- Closes the underside of a walking toy's body and holds the foot of its gearbox.
- Datum: the body's centre line; z = 0 lies 11 mm below the rim of the core, the cup it closes.
- Core: oval, 28.4 mm wide and 1.1 times as long, 1 mm wall. Windows 4.8 mm wide at front and back, z 17.8 to 20.4. Ribs inside its sides at y 3.52, up to 1.4 mm thick, stand in to about x ±10 and reach down to z 12.
- Gearbox: 14.2 mm wide, 23.6 mm long, lower corners 5.5 mm, underside at z 9.6.
- Legs: 9.6 mm wide, x ±7.25 to ±8.75, circling by 1.5 mm about y 3.52. Eccentrics beside them reach x ±9.7 and dip to z 9.
- The feet rise to z 7.8 below.
- Pushed on once from below; must stay on in play and keep clay out.
- 100,000 a year.

There is under 2 mm between gearbox and rising feet, so the floor is stepped. A 1.2 mm plate closes the core's rim, and a shallow sump reaches down to z 8.2 round the foot of the gearbox. The sump's floor leaves 0.3 mm under the case, so the base always latches first.

Two slots, 3 mm by 13.3 mm, pass the legs and the dipping eccentrics. Ribs 3 mm high guide the case sides with 0.08 mm of play.

ABS gives springy clips. Each is 4 mm wide, about 1.4 mm thick at the root and 7 mm up to its catch. It bends by up to 0.7 mm at the barb's corners to pass the core's wall, a strain of 1.5 × 1.4 × 0.7 / 7² = 3%, which I accept only because it is fitted once. Openings under the barbs let the mould form them without slides. A 2 mm spigot centres the core.

CAD program (build123d, mm):

```python
"""Base. Clips into the core. The foot of the gear case lies in its sump, and the legs pass through its slots."""

import math
from build123d import *

def step(start, length, way):
    """The point at that distance and bearing from start."""
    return start[0] + length * math.cos(math.radians(way)), start[1] + length * math.sin(math.radians(way))


def rise(length, angle):
    return length * math.tan(math.radians(angle))


DRIVE_MODULE = 0.4
MAIN_TEETH, CRANK_TEETH = 33, 11
THROW = 1.5
CRANK_WAY = 45
MAIN = (-2.7, 20.2)
CRANKS = UPPER_CRANK, LOWER_CRANK = [step(MAIN, DRIVE_MODULE * (MAIN_TEETH + CRANK_TEETH) / 2, side * CRANK_WAY) for side in (1, -1)]
CRANK_Y = UPPER_CRANK[0]
WALL, SKIN = 1.2, 1  # of sump and spigot, and of the core
DRAFT = 0.7
SHUT_OFF = 3
FLOAT = 0.15
PLAY = 0.08
CASE_X = 7.1
CASE_Y = 11.8
CASE_BOTTOM = 9.6
CASE_TOP = 38.6
CRANK_END = 9.7
LEG_X = CASE_X + FLOAT
LEG_WIDTH = 9.6
OVAL = 1.1
CORE_R0, CORE_R1, CORE_TOP = 14.2, 13.7, CASE_TOP + SKIN
BASE_R, BASE_OVAL, BASE_THICK, BASE_TOP = 15.6, 1.07, 1.2, 11
CASE_ROOM = 0.3
SUMP_X, SUMP_Y, SUMP_R, SUMP_BOTTOM = 8.4, 11.6, 1, 8.2
SPIGOT = 2
CRADLE = 3
CRADLE_LEAD = 0.6
RIB = 1.4
LOWER_CRADLE_Y = (-10.4, -3.3)
LEG_WAY_X, LEG_WAY = (LEG_X - 0.3, CRANK_END + 0.3), LEG_WIDTH + 2 * THROW + 0.7
CLIP_WIDTH, CLIP_Y, CLIP_THICK, CLIP_CATCH, CLIP_TOP, BARB = 4, 14.15, 1.15, 18, 20, 0.75  # two clips hold the base in the core


def drafted(sketch, z0, z1, draft=DRAFT):
    """A sketch that lies at z0, extruded to z1 and narrowing on the way."""
    with BuildPart() as blank:
        extrude(sketch, abs(z1 - z0), dir=(0, 0, 1), taper=draft)
        if z1 < z0:
            mirror(about=Plane.XY, mode=Mode.REPLACE)
    return Pos(0, 0, z0) * blank.part


def slab(x0, x1, y0, y1, z0, z1, draft=DRAFT):
    """A rib or window that narrows from z0 to z1."""
    with BuildSketch() as plan:
        with Locations(((x0 + x1) / 2, (y0 + y1) / 2)):
            Rectangle(abs(x1 - x0), abs(y1 - y0))
    return drafted(plan.sketch, z0, z1, draft)


def turned(outline, oval=1):
    """A solid of revolution from corners (r, z, fillet), stretched along y."""
    with BuildPart() as body:
        with BuildSketch(Plane.XZ) as section:
            with BuildLine():
                Polyline([corner[:2] for corner in outline], close=True)
            make_face()
            for r, z, radius in outline:
                if radius:
                    fillet(section.vertices().sort_by_distance((r, z, 0))[0], radius)
        revolve()
        if oval != 1:
            scale(by=(1, oval, 1), about=(0, 0, 0))
    return body.part


def core_r(z):
    return CORE_R0 + (CORE_R1 - CORE_R0) * (z - BASE_TOP) / (CORE_TOP - BASE_TOP)


def cradle(x, y0, y1, z0, z1):
    """A rib that stands at z0 with its inner face at x, and leads the gear case in at z1."""
    with BuildPart() as rib:
        add(slab(x, x + math.copysign(RIB, x), y0, y1, z0, z1))
        chamfer(rib.edges().sort_by_distance((x, (y0 + y1) / 2, z1))[0], CRADLE_LEAD)
    return rib.part


def clip_face(z):
    """The outer face of a clip's arm, which leans out."""
    return CLIP_Y - rise(CLIP_CATCH - z, SHUT_OFF)


def clip_way():
    """The opening under the rear clip's barb."""
    bottom = BASE_TOP - BASE_THICK
    return slab(-CLIP_WIDTH / 2 - 0.5, CLIP_WIDTH / 2 + 0.5, clip_face(bottom), CLIP_Y + BARB + 0.6, bottom, CLIP_CATCH, SHUT_OFF)


def clip():
    """The rear one."""
    with BuildPart() as hook:
        with BuildSketch(Plane.YZ):
            Polygon((clip_face(BASE_TOP) - RIB, BASE_TOP), (clip_face(BASE_TOP), BASE_TOP), (CLIP_Y, CLIP_CATCH), (CLIP_Y + BARB, CLIP_CATCH),
                    (CLIP_Y + BARB, CLIP_CATCH + 0.4), (CLIP_Y - 0.1, CLIP_TOP), (CLIP_Y - CLIP_THICK + 0.1, CLIP_TOP), align=None)
        extrude(amount=CLIP_WIDTH, both=True)
        add(slab(-CLIP_WIDTH / 2, CLIP_WIDTH / 2, CASE_Y, BASE_R, BASE_TOP, CLIP_TOP), mode=Mode.INTERSECT)
    return hook.part


def sump(x, y, radius, top, bottom):
    with BuildSketch() as plan:
        RectangleRounded(2 * x, 2 * y, radius)
    return drafted(plan.sketch, top, bottom)


bottom, seat = BASE_TOP - BASE_THICK, CORE_R0 - SKIN - PLAY
top, cheek = BASE_TOP + SPIGOT, CASE_X + PLAY
with BuildPart() as base:
    edge = seat - CORE_R0 + core_r(top)
    add(turned([(seat - WALL, BASE_TOP, 0), (seat, BASE_TOP, 0), (edge, top, 0.4), (seat - WALL + 0.04, top, 0)], OVAL))
    add(slab(-BASE_R, BASE_R, CRANK_Y - RIB / 2, 2 * BASE_R, top, bottom), mode=Mode.SUBTRACT)
    add(slab(-cheek - RIB / 2, cheek + RIB / 2, -2 * BASE_R, 0, top, bottom), mode=Mode.SUBTRACT)
    add(turned([(0, bottom, 0), (BASE_R, bottom, 0.8), (BASE_R, BASE_TOP, 0), (0, BASE_TOP, 0)], BASE_OVAL))
    add(sump(SUMP_X, SUMP_Y, SUMP_R, bottom, SUMP_BOTTOM))
    add(sump(cheek, SUMP_Y - WALL, 0.4, BASE_TOP, CASE_BOTTOM - CASE_ROOM), mode=Mode.SUBTRACT)
    for side, turn in ((1, 0), (-1, 180)):
        add(cradle(side * cheek, *LOWER_CRADLE_Y, BASE_TOP, BASE_TOP + CRADLE))
        add(slab(side * (cheek + RIB / 2), side * (seat - WALL), LOWER_CRADLE_Y[1] - RIB - 0.2, LOWER_CRADLE_Y[1] - 0.2, BASE_TOP, top - 0.2))
        add(slab(*(side * x for x in LEG_WAY_X), CRANK_Y - LEG_WAY / 2, CRANK_Y + LEG_WAY / 2, SUMP_BOTTOM, BASE_TOP, 0), mode=Mode.SUBTRACT)
        add(Rot(0, 0, turn) * clip_way(), mode=Mode.SUBTRACT)
        add(Rot(0, 0, turn) * clip())

result = base.part
```
